This piece joins a robot's shoulder motor and its strain wave reducer to the base, on one upright axis. Taking the base's top face as datum, the base offers an 86 mm bore, 14 mm deep, and eight M4 threads on a 100 mm circle, on a column 108 mm across. The motor hangs with its face 4 mm below the datum (50 mm pilot, four M5 screws on 70 mm); the reducer sits 16 mm above it (90 mm outside diameter, twelve M3 screws on 84 mm). The motor may stand at most 0.04 mm off the reducer's centre, and grease must not run down past the motor. Peak drive torque is 56 N m; a crash into the arm's stop brings about 90 N m and 5.5 kN sideways. We need 1,000 a year.

Centring decides how this is made. The 50 mm motor bore and the 90 mm reducer recess are turned in one chucking from a 6061 slug, so they share one axis. With 0.01 mm of diametral play at each pilot, the motor can stand 0.01 mm off centre at worst, a quarter of what is allowed.

A spigot of 85.96 mm, 4 mm long, fits the base's bore and takes the side force: 5,500 N / (86 × 3 mm) = 21 MPa between the chamfers. The eight M4 screws only clamp. Each sits in an 8 mm wide notch milled in from the rim, down to a 10 mm thick seat. The notches start at 46 mm radius and leave the 45 mm recess wall whole.

An O-ring groove 1.15 mm deep in the lower face seals against the motor. The rim is 108 mm across, flush with the column.

The model, in build123d:

```python
"""Shoulder flange."""

import math
from typing import NamedTuple
from build123d import *

FIT, LEAD_IN = 0.04, 0.5                     # a pilot's clearance; chamfer at bores and spigots
PITCH = {3: 0.5, 4: 0.7, 5: 0.8, 6: 1.0, 8: 1.25}
CLEAR = {3: 3.4, 4: 4.5, 5: 5.5, 6: 6.6}
UP = (0, 0, 1)
DOWN = (0, 0, -1)
AHEAD = (1, 0, 0)
RIGHT = (0, -1, 0)
CUT = Mode.SUBTRACT


class Holes(NamedTuple):
    """A set of like holes: their mouths, the way out of the metal, and how they are finished."""
    d: float
    depth: float
    at: list
    out: tuple = UP
    kind: str = "drill"      # drill, ream, ream blind, tap (blind) or tap through
    seat: tuple = ()         # counterbore: diameter, depth
    sink: float = 0          # countersink: diameter

    def places(self, above=0):
        return [Plane(Vector(p) + Vector(self.out).normalized() * above, z_dir=self.out).location for p in self.at]


class Reducer(NamedTuple):
    """Catalogue sizes of a hat-type strain wave unit with a crossed roller bearing."""
    d: float
    length: float
    ring: float              # height of brim and outer ring together
    brim: float
    output_d: float
    cup_d: float
    roller_r: float
    ring_circle: float
    ring_screws: int
    output_circle: float
    output_screws: int
    seal_d: float


class Servo(NamedTuple):
    """Catalogue sizes of an AC servo motor."""
    square: float
    body: float
    encoder: float
    flange: float
    pilot_d: float
    pilot: float
    shaft_d: float
    shaft: float
    circle: float
    screw: int
    screws: int
    end_screw: int           # the thread in the shaft's end, and its depth
    end_depth: float


def polar(r, angle, z=None, about=(0, 0)):
    x, y = about[0] + r * math.cos(math.radians(angle)), about[1] + r * math.sin(math.radians(angle))
    return (x, y) if z is None else (x, y, z)


def circle_of(d, count, z, first=0, about=(0, 0)):
    return [polar(d / 2, first + 360 * k / count, z, about) for k in range(count)]


def at_height(points, z):
    return [(p[0], p[1], z) for p in points]


SIZE_20 = Reducer(90, 33.5, 19, 3, 70, 50, 36.5, 84, 12, 62, 16, 53)
SEAL_CORD, SEAL_GROOVE, SEAL_GROOVE_W = 1.5, 1.15, 2.1      # 23% squeeze
SERVO_200 = Servo(60, 72, 26, 7, 50, 3, 14, 30, 70, 5, 4, 4, 10)
COLUMN_R = 54
BASE_H = 211
BASE_BORE = 86
FLANGE_H, FLANGE_SPIGOT, RECESS, FLANGE_CIRCLE, NOTCH_W, NOTCH_Z = 18, 4, 2, 100, 8, 10
BASE_FLANGE_TAPS = Holes(4, 9, circle_of(FLANGE_CIRCLE, 8, BASE_H), UP, "tap")
FLANGE_HOLES = Holes(CLEAR[4], NOTCH_Z, at_height(BASE_FLANGE_TAPS.at, NOTCH_Z))
FLANGE_RING_TAPS = Holes(3, 8, circle_of(SIZE_20.ring_circle, SIZE_20.ring_screws, FLANGE_H - RECESS), UP, "tap")
FLANGE_MOTOR_TAPS = Holes(5, 11, circle_of(SERVO_200.circle, 4, -FLANGE_SPIGOT, 45), DOWN, "tap")


def turned(points, at=(0, 0), mode=Mode.ADD):
    """Revolves an outline of (radius, z) points about an upright axis."""
    with BuildSketch(Plane((*at, 0), x_dir=AHEAD, z_dir=RIGHT)) as outline:
        Polygon(*points, align=None)
    revolve(outline.sketch, Axis((*at, 0), UP), mode=mode)


def drill(*sets):
    """Cuts sets of holes; threads stand at their major diameter, with the core hole three pitches deeper."""
    for holes in sets:
        r, z = holes.d / 2, -holes.depth
        outline = [(r, 0.3), (r, z)]
        if holes.kind == "tap":
            outline += [(r - PITCH[holes.d] / 2, z), (r - PITCH[holes.d] / 2, z - 3 * PITCH[holes.d])]
        if holes.seat:
            outline[:1] = [(holes.seat[0] / 2, 0.3), (holes.seat[0] / 2, -holes.seat[1]), (r, -holes.seat[1])]
        if holes.sink:
            outline[:1] = [(holes.sink / 2, 0), (r, r - holes.sink / 2)]
        outline = [(0, outline[0][1]), *outline, (0, outline[-1][1])]
        bit = Solid.revolve(Face(Wire.make_polygon([(u, 0, v) for u, v in outline])), 360, Axis.Z)
        with Locations(*holes.places()):
            add(bit, mode=CUT)


def seal_groove(unit, face, way):
    inner, outer = ((unit.seal_d + SEAL_CORD + s * SEAL_GROOVE_W) / 2 for s in (-1, 1))
    turned([(inner, face), (outer, face), (outer, face + way * SEAL_GROOVE), (inner, face + way * SEAL_GROOVE)], mode=CUT)


bore, spigot, recess, c = SERVO_200.pilot_d / 2, (BASE_BORE - FIT) / 2, SIZE_20.d / 2, LEAD_IN
with BuildPart() as flange:
    turned([(bore + c, -FLANGE_SPIGOT), (spigot - c, -FLANGE_SPIGOT), (spigot, c - FLANGE_SPIGOT), (spigot, 0), (COLUMN_R, 0), (COLUMN_R, FLANGE_H - c),
            (COLUMN_R - c, FLANGE_H), (recess + c, FLANGE_H), (recess, FLANGE_H - c), (recess, FLANGE_H - RECESS), (bore, FLANGE_H - RECESS), (bore, c - FLANGE_SPIGOT)])
    with BuildSketch(Plane.XY.offset(NOTCH_Z)):
        with PolarLocations(FLANGE_CIRCLE / 2 + 5, len(FLANGE_HOLES.at)):
            SlotCenterToCenter(10, NOTCH_W)
    extrude(amount=FLANGE_H, mode=CUT)
    seal_groove(SIZE_20, -FLANGE_SPIGOT, 1)      # keeps the grease from running down past the motor
    drill(FLANGE_HOLES, FLANGE_RING_TAPS, FLANGE_MOTOR_TAPS)

result = flange.part
```
